The hub links a motor shaft to the friction disc of its holding brake. It turns at up to 3000 rpm and, at standstill, holds 13 N m. Zero is the face that rests on the rear bearing's inner ring; measure rearward.

The shaft is 17.02 mm with a 5 mm key standing 2 mm proud, from 1 to 11. A circlip sits at 12.

The disc, of moulded lining, occupies 1.3 to 5.7 at its bore. Its broached bore has sixteen spline grooves, about 25.5 mm at the root and 28.9 mm at the tip; it must slide 0.15 mm freely, with little backlash. The finished brake, disc included, is pushed over the hub from the rear without a view of the teeth.

Behind the disc, armature and magnet have 26.5 mm bores, starting at 6, and must not touch the hub. We build 20,000 a year, and the parts run dry and warm.

Sixteen small teeth, a bore and a keyway all run along one axis, so one press stroke forms them in sintered steel. Only the neck, the lead-ins and the press bore are turned.

The teeth are 28.8 mm over the tips and 25.4 mm at the roots, with 0.04 mm of play all round; that is about half a degree of backlash. Holding torque puts 13 N m / 13.5 mm = 960 N on the flanks, under 20 MPa, which suits the moulded disc.

The teeth end in a 1 mm cone at 5.7, which leads the disc on blind. From there a 25 mm neck runs to 12 and clears the armature and magnet by 0.75 mm a side. Over the keyway's corners the neck keeps a wall of about 1.5 mm. The 17.00 mm bore presses on the shaft by 0.02 mm, and the key carries the torque.

The model, in build123d:

```python
"""Brake hub. Its teeth end in a cone that leads the disc on; the neck passes through the armature and just into the magnet."""

import math
from build123d import *

LEAD = 0.5  # lead-in chamfers
TAIL_D = 17
HUB_KEY_W = 5
HUB_KEY_DEEP = 3
SPLINES = 16
SPLINE_D = 28.8
SPLINE_ROOT = 25.4
SPLINE_TIP_W = 1.8
SPLINE_ROOT_W = 3
HUB_L, HUB_NECK_D, HUB_TEETH_L, HUB_LEAD = 12, 25, 5.7, 1


def polar(radius, angle):
    return radius * math.cos(math.radians(angle)), radius * math.sin(math.radians(angle))


def turn(point, angle):
    c, s = polar(1, angle)
    return point[0] * c - point[1] * s, point[0] * s + point[1] * c


def ring_of(points, count):
    return [turn(p, 360 * k / count) for k in range(count) for p in points]


def flat(corners, plane=Plane.XY):
    """A sketch through corners (x, y) or (x, y, radius)."""
    with BuildSketch(plane) as sketch:
        Polygon(*[c[:2] for c in corners], align=None)
        for radius in {c[2] for c in corners if len(c) > 2}:
            spots = [c[:2] for c in corners if c[2:] == (radius,)]
            fillet([v for v in sketch.vertices() if any(math.dist((v.X, v.Y), s) < 1e-4 for s in spots)], radius)
    return sketch.sketch


def section(points):
    """A half section (radius, z), to be revolved about z."""
    return flat(points, Plane.XZ)


def spline_corners(play=0):
    tooth = [(SPLINE_ROOT / 2 + play, -SPLINE_ROOT_W / 2 - play), (SPLINE_D / 2 + play, -SPLINE_TIP_W / 2 - play),
             (SPLINE_D / 2 + play, SPLINE_TIP_W / 2 + play), (SPLINE_ROOT / 2 + play, SPLINE_ROOT_W / 2 + play)]
    return [(*p, 0.3) for p in ring_of(tooth, SPLINES)]


def hub_bore(stock=0):
    with BuildSketch() as bore:
        Circle(TAIL_D / 2 - stock)
        with Locations((0, TAIL_D / 2)):
            RectangleRounded(HUB_KEY_W + 0.03, 2 * (HUB_KEY_W - HUB_KEY_DEEP + 0.3), 0.25)
    return bore.sketch


HUB_NECK = [(HUB_NECK_D / 2 - LEAD, HUB_L), (HUB_NECK_D / 2, HUB_L - LEAD), (HUB_NECK_D / 2, HUB_TEETH_L), (SPLINE_D / 2 + 0.1, HUB_TEETH_L - HUB_LEAD)]
HUB_MOUTH = [(TAIL_D / 2 + LEAD, 0), (TAIL_D / 2, LEAD)]

with BuildPart() as hub:
    extrude(flat(spline_corners()), HUB_L)
    extrude(hub_bore(), HUB_L, mode=Mode.SUBTRACT)
    revolve(section([*HUB_NECK, (SPLINE_D, HUB_NECK[-1][1]), (SPLINE_D, HUB_L)]), Axis.Z, mode=Mode.SUBTRACT)
    revolve(section([(0, 0), *HUB_MOUTH, (0, LEAD)]), Axis.Z, mode=Mode.SUBTRACT)

result = hub.part
```
